This carriage joins a ball nut and four guide blocks to the saddle of a cantilever robot arm. 300 a year. Datum: x along travel from its middle, y across from the screw, z up from the frame's underside.

- Guide blocks: tops at z 62, centres x ±39.5, y ±50, each 44 wide with four M5 on 36 × 32, 6 deep.
- Nut: axis z 42; body 39 in diameter, 37 long; flange on the +x end, four holes for M5 on a 50 circle, 30° either side of vertical. It must be able to find its own centre.
- Saddle: z 100; four M6 at x ±52, y ±78; two 5 mm pins at x ±25, y −78.
- Cable bracket: two M5 at x 18 and 43, z 88, on the face y 84.5.
- Buffers: at y ±30, z 70.5, faces 480 apart; travel 350.
- Frame: floor z 8, channel ±33, side walls inside ±75 up to z 64, then sloping out to ±78 at their tops, z 70.
- Fixed cover: ±69 wide, edges down to z 80.
- Load: 360 N down, 160 N m roll, 1,020 N peak thrust.

The buffers leave 480 − 350 = 130 mm, and that is the length. Every running clearance lies in the cross-section, so I extrude it in 6063-T6 and machine the bore and the other holes. The faces that align the guides, the saddle and the nut must be milled as well: across the block seats an extrusion may be 0.4% of 144, or 0.6 mm, out of flat, and the guides allow only a few hundredths. So the die leaves 1 mm of stock on the block seats, the ledge and the wings' tops, and the saw leaves 1 mm on the +x end; milling brings them to the drawn sizes.

A 16 mm deck lies on the guide blocks and passes under the cover's edges with 2 mm to spare. Two wings rise outside the cover to z 100 for the saddle. Roll pulls a wing with 160 / 0.156 = 1,030 N. At most 12 mm from the block screws, that puts only a few MPa into the 130 × 16 deck, even at its counterbores.

A boss 50 wide hangs into the channel for the nut. Its bore is 39.6, so the nut can centre itself before its screws are tightened. A ledge 3 high on one side bears against one rail's blocks and sets the carriage straight. The other side has none, so the two rails cannot fight over its position.

The block screws' heads are sunk 9 mm, out of the cover's way.

CAD program (FreeCAD, mm):

```python
"""X slider."""

import math
import FreeCAD as App
import Part
from FreeCAD import Vector

NX, NY, DOWN = Vector(-1, 0, 0), Vector(0, -1, 0), Vector(0, 0, -1)
PITCH = {5: 0.8, 6: 1}
CLEAR = {5: 5.5}
COUNTERBORE = {5: 9.5}
DOWEL, DOWEL_L, DOWEL_TIGHT = 5, 12, 0.02  # ISO 2338 pins: pressed in one piece, H7 in the other
LEAD_IN = 0.5
RISER_H = 89
PLATE_T = 12
DECK_Z = RISER_H + PLATE_T
NUT_FLANGE_T = 10
NUT_PLAY = 0.6  # the nut finds its own place in the slider before its screws are tightened

RAIL_TOP, RAIL_SCREW, RAIL_GRIP = 30, 5, 7
RAIL_BLOCK_W, RAIL_HOLES = 44, (36, 32)
LEDGE_H = 3
HOME_NOW = 288
HEIGHT = 100
RAIL_Y = (-50, 50)
SEAT = 32
BLOCK_PITCH = 79
BOSS = 25
AXIS = (0, 42)
NUT_D, NUT_L, NUT_CIRCLE = 39, 47, 50
SLIDER_L = 130
TOOL, TOOL_SCREW = (52, 78), 6
BLOCK_SEAT = SEAT + RAIL_TOP
LEDGE = RAIL_Y[-1] - RAIL_BLOCK_W / 2  # the slider's edge that lies against that rail's guide blocks
SLIDER = [(0, 15), (20, 15, 2), (25, 20, 2), (25, 62), (73.5, 62), (73.5, 64.5), (76.5, 72), (84.5, 72, 1), (84.5, HEIGHT), (71.5, HEIGHT),
          (71.5, 78), (0, 78)]
TOOL_DOWEL_X = 25
X_START = 9
SADDLE_Y = X_START + HOME_NOW
SHELF_SCREWS = ((315, 189), (340, 189))


def outline(points, x):
    """A flat face across the x axis through (y, z) or (y, z, corner radius)."""
    corners = [Vector(x, p[0], p[1]) for p in points]
    edges, marks = [], []
    for k, (here, p) in enumerate(zip(corners, points)):
        if len(p) < 3:
            marks.append((here,))
            continue
        back = (corners[k - 1] - here).normalize()
        on = (corners[(k + 1) % len(corners)] - here).normalize()
        half = back.getAngle(on) / 2
        r = p[2]
        marks.append((here + back * (r / math.tan(half)),
                      here + (back + on).normalize() * (r * (1 / math.sin(half) - 1)),
                      here + on * (r / math.tan(half))))
    for mark, following in zip(marks, marks[1:] + marks[:1]):
        if len(mark) == 3:
            edges.append(Part.Arc(*mark).toShape())
        if (following[0] - mark[-1]).Length > 1e-6:
            edges.append(Part.LineSegment(mark[-1], following[0]).toShape())
    return Part.Face(Part.Wire(edges))


def both_sides(half):
    """A symmetric outline from its right half, which starts and ends on the middle line."""
    return half[1:-1] + [(-p[0], *p[1:]) for p in half[-2:0:-1]]


def hole_cutters(points, way, steps):
    """steps: (diameter, depth) down the hole's wall."""
    cutters = []
    for p in points:
        for (d1, top), (d2, bottom) in zip(steps, steps[1:]):
            if bottom == top:
                continue
            start = Vector(*p) + way * top
            if d1 == d2:
                cutters.append(Part.makeCylinder(d1 / 2, bottom - top, start, way))
            else:
                cutters.append(Part.makeCone(d1 / 2, d2 / 2, bottom - top, start, way))
    return cutters


def drill_point(d, depth):
    return [(d, depth), (0, depth + 0.3 * d)]


def counterbored(points, way, size, sink, depth):
    d, head = CLEAR[size], COUNTERBORE[size]
    return hole_cutters(points, way, [(head, 0), (head, sink), (d, sink), (d, depth)])


def tapped(points, way, size, depth, through=False):
    core = round((size - PITCH[size]) * 20) / 20
    end = [] if through else [(core, depth), *drill_point(core, depth + 3 * PITCH[size])]
    return hole_cutters(points, way, [(size, 0), (size, depth), *end])


def reamed(points, way, d, depth):
    core = round(d) - 0.2
    return hole_cutters(points, way, [(d + 0.6, 0), (d, 0.3), (d, depth), (core, depth), *drill_point(core, depth + 1)])


def bored(point, way, d, depth):
    """An H7 bore with a lead-in."""
    return hole_cutters([point], way, [(d + 2 * LEAD_IN, 0), (d, LEAD_IN), (d, depth)])


def block_holes():
    """On the slider, about its middle."""
    dx, dy = RAIL_HOLES
    return [(i * BLOCK_PITCH / 2 + j * dx / 2, y + k * dy / 2)
            for i in (-1, 1) for y in RAIL_Y for j in (-1, 1) for k in (-1, 1)]


def nut_holes(x):
    return [(x, AXIS[0] + NUT_CIRCLE / 2 * math.cos(math.radians(a)), AXIS[1] + NUT_CIRCLE / 2 * math.sin(math.radians(a)))
            for a in (60, 120, 240, 300)]


def tool_holes(z):
    return [(i * TOOL[0], j * TOOL[1], z) for i in (-1, 1) for j in (-1, 1)]


def tool_dowels(z):
    return [(i * TOOL_DOWEL_X, -TOOL[1], z) for i in (-1, 1)]


def slider_section(x):
    points, low = both_sides(SLIDER), BLOCK_SEAT - LEDGE_H
    k = points.index((BOSS, BLOCK_SEAT))
    ledge = [(BOSS, low - LEDGE + BOSS), (LEDGE, low), (LEDGE, BLOCK_SEAT)]
    return outline(points[:k] + ledge + points[k + 1:], x)


under, bore = BLOCK_SEAT, NUT_D + NUT_PLAY
top = 78

part = slider_section(-SLIDER_L / 2).extrude(Vector(SLIDER_L, 0, 0))
way_through = Part.makeCylinder(NUT_D / 2 - 1.5, SLIDER_L + 2, Vector(-SLIDER_L / 2 - 1, *AXIS), Vector(1, 0, 0))
part = part.cut(way_through)

part = part.cut(bored((SLIDER_L / 2, *AXIS), NX, bore, NUT_L - NUT_FLANGE_T + 1))
part = part.cut(tapped(nut_holes(SLIDER_L / 2), NX, 5, 13))
part = part.cut(counterbored([(x, y, top) for x, y in block_holes()], DOWN, RAIL_SCREW, top - under - RAIL_GRIP, top - under))
part = part.cut(tapped(tool_holes(HEIGHT), DOWN, TOOL_SCREW, 14))
part = part.cut(reamed(tool_dowels(HEIGHT), DOWN, DOWEL - DOWEL_TIGHT, DOWEL_L / 2 + 0.5))
part = part.cut(tapped([(y - SADDLE_Y, 84.5, z - DECK_Z) for y, z in SHELF_SCREWS], NY, 5, 13, through=True))

result = part
Part.show(result)
```
